Lift posts rise through the deck of an acid digestion instrument. Each opening needs a lining that keeps spills on the deck from running in.

- Post: 8 mm diameter, moving up and down by 88 mm and shaking 2 mm each way.
- The PTFE deck is 11 mm thick. When hot, its opening can stand 2.1 mm off along the shake and 1.0 mm across it. The post must never touch.
- A loose washer on the post, 24 mm outside and 2 mm thick, lies on this part and closes it.
- Above the deck, a shelf comes down to 6.5 mm. A kerb 1.5 mm high stands 11.5 mm from the axis on one side; on the other a plate comes down to 3 mm, 12.5 mm from the axis.
- It must be replaceable from above.
- Hot acid drips and fumes; 3,200 a year.

The bore follows from the post's worst offset: √(4.1² + 1.0²) = 4.22 mm. With the post's 4 mm radius that makes 8.22 mm, so I bore 17 mm, which leaves 0.28 mm at the side. A 16.5 mm bore would leave only 0.03 mm, less than the tolerances of turning and fitting, so the post could touch. The wider bore costs 0.25 mm of wall at the relief and as much of the washer's cover.

A flange 22 mm across and 3 mm high lifts the opening above standing liquid and fits between kerb and plate. With the washer on it, the stack is 5 mm high under the 6.5 mm shelf. An M20 x 1 stem, 8 mm long, screws into the deck from above. The fine thread leaves 0.8 mm of wall at the relief, enough for a part that carries only a washer.

PTFE matches the deck in acid resistance and growth, and turning from rod needs no tooling. The washer covers the bore up to 3.5 mm of offset. At the hot extreme a crescent of about 0.7 mm opens, which I accept: a drip off the washer can get in there, but a spill on the deck stays below the flange's top.

The part in FreeCAD (millimetres):

```python
"""Post collar."""

import FreeCAD as App
import Part
from FreeCAD import Vector

STEM_D = 20
STEM_NECK = 18.6
STEM_RELIEF = 2
STEM_L = 8
POST_COLLAR_D, POST_COLLAR_H, POST_WAY = 22, 3, 17


def turned(*profile):
    """Revolves (radius, z) corners about z."""
    points = [Vector(r, 0, z) for r, z in profile]
    section = Part.Face(Part.makePolygon(points + points[:1]))
    return section.revolve(Vector(0, 0, 0), Vector(0, 0, 1), 360)


def stem(d=STEM_D, neck_d=STEM_NECK, length=STEM_L):
    """Corners of a threaded stem under the origin, from its chamfered end to its relief."""
    r, neck = d / 2, neck_d / 2
    return (neck, -length), (r, r - neck - length), (r, -STEM_RELIEF), (neck, -STEM_RELIEF), (neck, 0)


def make_post_collar():
    bore, r = POST_WAY / 2, POST_COLLAR_D / 2  # the bore leaves the post its throw and 2.5 more, for a deck up to 70 K warmer than when built; that takes 2.22
    return turned((bore, -STEM_L), *stem(), (r, 0), (r, POST_COLLAR_H - 0.5), (r - 0.5, POST_COLLAR_H), (bore, POST_COLLAR_H))


result = make_post_collar()
Part.show(result)
```
